In a spraying drone, the flight controller sits over the power distribution board. This part carries it.

- Controller: 70 × 46 × 18 mm, 90 g, long side along x, on a foam pad of 56 × 42 mm. Both are centred on the datum, the middle of the board.
- Support: four hexagonal M3 standoffs, 5.5 mm across flats, at (±17, ±42) mm, all ending at one level. Screw heads are 5.7 mm wide.
- The controller senses motion. The rotors shake the frame at 46 to 67 Hz, and at twice that as the blades pass.
- Load: 3.3 N at full thrust.
- Dry, closed bay. Wires run close by, so no sharp edges.
- 2,000 a year.

The load is trivial, so stiffness sets the thickness. A flat plate does the job: 60 × 94 mm, laser-cut from 2 mm 6061 sheet. As a beam 60 mm wide over the 84 mm between standoffs, it sags about 0.004 mm under the controller, which puts its first resonance near 250 Hz. The blades pass at up to 134 Hz. In 1 mm sheet it would drop to about 90 Hz, in the range that the rotors excite.

The 60 mm width gives the foam pad a 2 mm margin on each side, and the controller may overhang. The 94 mm length leaves 3.3 mm of metal outside the 3.4 mm holes and keeps the screw heads fully on the plate. Corners are rounded to 8 mm, and the plate is tumbled, so that no edge cuts a wire. It is then anodised black.

CAD program (FreeCAD, mm):

```python
"""Deck."""

import FreeCAD as App
import Part
from FreeCAD import Vector

CORNERS = [(1, 1), (-1, 1), (-1, -1), (1, -1)]
CLEAR = {3: 3.4, 4: 4.5, 5: 5.5}  # clearance holes, ISO 273 medium
PLATE_T = 2
PLATE_ROUND = 8
BOARD_POSTS = [(sx * 17, sy * 42) for sx, sy in CORNERS]
DECK = (60, 94)

deck = Part.makeBox(DECK[0], DECK[1], PLATE_T, Vector(-DECK[0] / 2, -DECK[1] / 2, 0))
upright = [e for e in deck.Edges if abs(e.CenterOfMass.z - PLATE_T / 2) < 1e-6]
deck = deck.makeFillet(PLATE_ROUND, upright)

holes = [
    Part.makeCylinder(CLEAR[3] / 2, PLATE_T + 2, Vector(x, y, -1))
    for x, y in BOARD_POSTS
]
deck = deck.cut(holes)

result = deck
Part.show(result)
```
